Where a silencer duct meets the end cap of a vacuum gripper, exhaust air must not leak into the surrounding vacuum chamber. All features are centred on the duct's axis.
- Seat in the cap: 61.6 x 21 mm with 3 mm corners. Its floor has an exhaust opening of 54 x 14 mm, which must stay clear.
- Duct: 60 x 20 mm outside, 1.5 mm wall, sawn square. Its end stops 4.2 mm from the seat's floor and may lie 0.8 mm off sideways and 0.5 mm in height.
- Pressure difference: up to 70 kPa, pressing outward.
- The duct's length varies with sawing, and the seal should take this up.
- The seal is laid into the seat before the cap goes on.
- Yearly need: 300.

Only a 1.5 mm edge presses on this seal, and its distance varies, so I choose firm closed-cell EPDM sponge and not solid rubber. At 6 mm thick it is squeezed to 4.2 mm. That is 30 %, so a slightly short duct still presses into it.

The ring measures 61.2 x 20.6 mm outside. With 0.2 mm of play all round it drops into the seat, and the seat's wall then backs it against the 70 kPa.

The window copies the exhaust opening, 54 x 14 mm. This leaves 3.6 mm of sponge at the sides and 3.3 mm above and below. With the duct as far off-centre as it can go, at least 1.1 mm of its 1.5 mm wall still lands on sponge along the straight sides, and 0.9 mm at the corners.

It is cut from sheet; a plain ring like this needs no die.

CAD program (CadQuery, mm):

```python
"""Duct gasket."""

import cadquery as cq

GASKET_PLAY = 0.2
SEAT_R = 2.6
PLENUM_W = 54
PLENUM_H = 14
DUCT_R = 3
DUCT_SEAT_W = 61.6
DUCT_SEAT_H = 21
DUCT_GASKET_T = 6

opening = (
    cq.Workplane("XY")
    .rect(PLENUM_W, PLENUM_H)
    .extrude(DUCT_GASKET_T)
    .edges("|Z")
    .fillet(SEAT_R)
)

gasket = (
    cq.Workplane("XY")
    .rect(DUCT_SEAT_W - 2 * GASKET_PLAY, DUCT_SEAT_H - 2 * GASKET_PLAY)
    .extrude(DUCT_GASKET_T)
    .edges("|Z")
    .fillet(DUCT_R)
    .cut(opening)
)

result = gasket
```
